A drone's leg and crossbar meet in a split joint. One half exists; design the half that closes it.

Datum: where the two tube axes cross, with x up along the leg.
- Leg: 22 mm outside, passing through.
- Crossbar: 20 mm outside, leaving at 72° from x and starting about 16 mm from the crossing. A 5 mm cross hole lies 31 mm along it, square to the plane of the axes.
- The existing half stops 0.5 mm short of that plane. It has pilot holes for 4.2 mm tapping screws at x = 23.6 and -12.1 mm, both 18 mm from the leg's axis on the bar's side.
- The bar pulls with about 190 N in a hard landing, half of it on this piece.
- It must come apart for changing a bent tube.
- Outdoors, with crop chemicals. 12,000 a year.

The joint needs two half-round seats at an odd angle. Moulding gives them directly, and 30% glass-filled nylon needs no paint.

The piece has 3 mm walls round both tubes and covers the bar out to 43 mm from the crossing. It stops 0.5 mm short of the middle plane. With the other half, that leaves a 1 mm slit, so the screws squeeze the tubes before the halves can touch.

A pip 4.85 mm across stands 2 mm into the bar's cross hole. Half the pull, 95 N, over its 18.5 mm² gives about 5 MPa in shear, so the bar's hold in the joint needn't rely on friction. The joint's hold on the leg does: no pip locks it there, and the slanting pull drives it along the leg with 190 × cos 72° = 59 N. At a friction of 0.2 on both sides of the leg, that takes about 150 N of squeeze, well within what two 4.2 mm screws give.

The screws bite in the other half, so this one has 4.5 mm clearance holes with flat seats for the heads. All the screws go in from one side, and the joint opens again without harm. The mould parts at the slit, so seats and pip draw straight out.

The model, in CadQuery:

```python
"""Bar tee cap."""

import math
import cadquery as cq

DRAFT = 1
SLIT = 1
LEG_D = 22
BAR_D = 20
LEG_ANKLE = (321, 335, 97)
LEG_KNEE = (216, 142, 362)
TEE_WALL = 3
TEE_BOSS = 9.5
TEE_HEAD = 5
PIP_HOLE, PIP_H, PIP_AT = 5, 2, 20  # the pip locks into the bar's cross hole; the leg has none here


def polar(r, angle, about=(0, 0)):
    return about[0] + r * math.cos(math.radians(angle)), about[1] + r * math.sin(math.radians(angle))


def tan(angle):
    return math.tan(math.radians(angle))


def tee_screws(main, branch, angle, rows=(7,)):
    """The pairs of screws beside the branch of a tee whose main tube lies along x."""
    return [((main / 2 + row) / tan(angle) + s * (branch / 2 + 7) / math.sin(math.radians(angle)), main / 2 + row) for row in rows for s in (1, -1)]


def pip(spot, tube):
    high = PIP_H + 0.5
    d = PIP_HOLE - 0.15
    return cq.Workplane(obj=cq.Solid.makeCone(d / 2, d / 2 - high * tan(DRAFT), high, cq.Vector(*spot, tube / 2 + 0.5), cq.Vector(0, 0, -1)))


SHIN = cq.Vector(*LEG_KNEE) - cq.Vector(*LEG_ANKLE)
BAR_ANGLE = math.degrees(SHIN.getAngle(cq.Vector(-1, 0, 0)))
main = LEG_D
branch = BAR_D
angle = BAR_ANGLE

spots, reach = tee_screws(main, branch, angle), main / 2 + 32
out = cq.Plane(origin=(0, 0, 0), xDir=(0, 0, -1), normal=(*polar(1, angle), 0))
ends = (spots[1][0] - 6, spots[0][0] + 6)

half = (
    cq.Workplane("XY")
    .polyline([(ends[0] - 0.6, 0), (ends[0], main / 2 + TEE_WALL), (ends[1], main / 2 + TEE_WALL), (ends[1] + 0.6, 0)])
    .close()
    .revolve(360, (0, 0, 0), (1, 0, 0))
)
half = half.union(cq.Workplane(out).circle(branch / 2 + TEE_WALL).extrude(reach + 2))

corners = [
    (ends[0] + 0.5, -main),
    (ends[1] - 0.5, -main),
    (ends[1] - 0.5, spots[0][1] + 6),
    polar(branch, angle - 90, polar(reach, angle)),
    polar(branch, angle + 90, polar(reach, angle)),
    (ends[0] + 0.5, spots[0][1] + 6),
]
outline = cq.Sketch().polygon(corners + corners[:1]).vertices().fillet(2)
half = half.intersect(
    cq.Workplane("XY").workplane(offset=SLIT / 2).placeSketch(outline).extrude(main - SLIT / 2, taper=DRAFT)
)

for x, y in spots:
    dx, dy = x / 3 - x, -9
    half = half.union(
        cq.Workplane("XY", origin=(x + dx / 2, y + dy / 2, SLIT / 2))
        .slot2D(math.hypot(dx, dy) + TEE_BOSS, TEE_BOSS, math.degrees(math.atan2(dy, dx)))
        .extrude(TEE_HEAD - SLIT / 2, taper=DRAFT)
    )
    half = half.cut(cq.Workplane("XY", origin=(x, y, 0)).circle(4.5 / 2).extrude(TEE_HEAD, taper=-DRAFT))
    half = half.cut(cq.Workplane("XY", origin=(x, y, TEE_HEAD)).circle(8.4 / 2).extrude(main - TEE_HEAD, taper=-DRAFT))

half = half.cut(cq.Workplane("YZ").circle(main / 2).extrude(main * 2, both=True))
half = half.cut(cq.Workplane(out).circle(branch / 2).extrude(reach + 3))
half = half.union(pip(polar(main / 2 + PIP_AT, angle), branch))

result = half
```
